A rotary vane pump in the cabinet empties the valve block in the head of a leak detector. This pipe covers the rigid part of the way; a bellows below it takes up the pump's shaking.

Datum is the centre of the pipe's upper end. There it stands in a flange socket, 25.1 mm wide and 3 mm deep, with a 22 mm bore behind it. The lower end stands in an equal socket, 190 mm lower, 29 mm to the left and 83 mm to the rear. Both ends are vertical, and their joints must be vacuum tight.

From 26 to 56 mm below the datum the pipe passes two plates. Each has a slot 46 mm wide, whose round ends are centred on the axes of the two pipe ends. The pipe is lowered through with its 40 mm end flange already on.

Under vacuum the bellows pulls the lower end down with 76 N. Inside: vacuum and some damp. 600 a year.

The two ends are parallel but 88 mm apart sideways (√(29² + 83²)), so the pipe needs two equal and opposite bends. Both lie in one upright plane, the plane of the slots, so pipe and end flange go through without being turned.

I bend it from 304L tube, 25 x 1.5 mm, over a mandrel. One piece leaves only the two end welds to leak, and its 22 mm bore matches both sockets.

Each bend turns 60° on a radius of 50 mm, twice the diameter. The first corner lies 69 mm down. That leaves straight lengths of 40, 44 and 41 mm, each more than 1.5 diameters for the bender to grip.

The bellows' 76 N act 88 mm off the upper end's axis and bend the pipe there with 6.7 N m. On a section of 614 mm³ that is 11 MPa, so the pipe needs no bracket.

The model, in CadQuery:

```python
"""Foreline pipe."""

import math
import cadquery as cq

INLET_X = 36
INLET_Y = 145
BLOCK_Z = (735, 975)
FORE_X = 38
PAD_H = 6
PUMP_PORT_X = 45
PUMP_PORT_Y = 228
PIPE_D, PIPE_WALL, PIPE_BEND, PIPE_ANGLE, PIPE_LEAD, PIPE_END_Z, STUB_L, SOCKET = 25, 1.5, 50, 60, 69, 525, 20, 3
ORIGIN = (0, 0, 0)


def foreline():
    """The pipe's centre line, drawn in the upright plane through both of its ends."""
    x, y = PUMP_PORT_X - INLET_X - FORE_X, PUMP_PORT_Y - INLET_Y
    angle = math.radians(PIPE_ANGLE)
    reach = math.hypot(x, y)
    fall, end = reach / math.tan(angle), PIPE_END_Z + STUB_L - BLOCK_Z[0] + PAD_H - 2 * SOCKET

    # Each bend starts and ends this far from its corner
    trim = PIPE_BEND * math.tan(angle / 2)
    dx, dz = trim * math.sin(angle), trim * math.cos(angle)

    return (
        cq.Workplane(cq.Plane(origin=ORIGIN, xDir=(x, y, 0), normal=(y, -x, 0)))
        .moveTo(0, 0)
        .lineTo(0, -PIPE_LEAD + trim)
        .tangentArcPoint((dx, -PIPE_LEAD - dz), relative=False)
        .lineTo(reach - dx, -PIPE_LEAD - fall + dz)
        .tangentArcPoint((reach, -PIPE_LEAD - fall - trim), relative=False)
        .lineTo(reach, end)
    )


result = (
    cq.Workplane("XY")
    .circle(PIPE_D / 2)
    .circle(PIPE_D / 2 - PIPE_WALL)
    .sweep(foreline())
)
```
